Under the flat rim of a lid on a robot's wrist, electronics must stay dry when the robot is hosed down to IP66. The housing has a 52 x 120 mm window with 8 mm corner radii, and round it a rebate 1.3 mm deep that measures 63 x 131 mm outside, with 13.5 mm corners; four M4 screws at ±32 and ±68 mm from the window's middle pull the lid down until metal meets metal. The lid is opened for repairs and closed again, and 50 are needed a year.

The lid stops on metal, so the seal's squeeze depends only on its thickness against the rebate. Closed-cell foam, 1.9 mm thick, is pressed to 1.3 mm, which is 32%. That follows small errors in both faces, yet is soft enough for four screws to close over a long rim. Closed cells don't soak up water.

The frame is 62.6 × 130.6 mm outside with 13.3 mm corners, so it drops into the rebate with 0.2 mm to spare all round. Its inner edge follows the window exactly. The band is then 5.3 mm wide, and nothing hangs into the opening.

It is laser-cut from sheet in one piece, so there is no joint in the corners where water could creep through. For 50 a year a cutting die isn't worth making.

The model, in build123d:

```python
"""Wrist gasket."""

from functools import cache
from build123d import *

SEAL_T = 1.9
SEAL_W = 5.5


def gasket(window, band):
    """Closed-cell foam for the rebate round a window (its two sides and corner radius); band: the rebate's width."""
    with BuildPart() as seal:
        with BuildSketch():
            RectangleRounded(window[0] + 2 * band - 0.4, window[1] + 2 * band - 0.4, window[2] + band - 0.2)
            RectangleRounded(*window, mode=Mode.SUBTRACT)
        extrude(amount=SEAL_T)
    return seal.part


WRIST_WINDOW = (52, 120, 8)


@cache
def make_wrist_gasket():
    return gasket(WRIST_WINDOW, SEAL_W)


result = make_wrist_gasket()
```
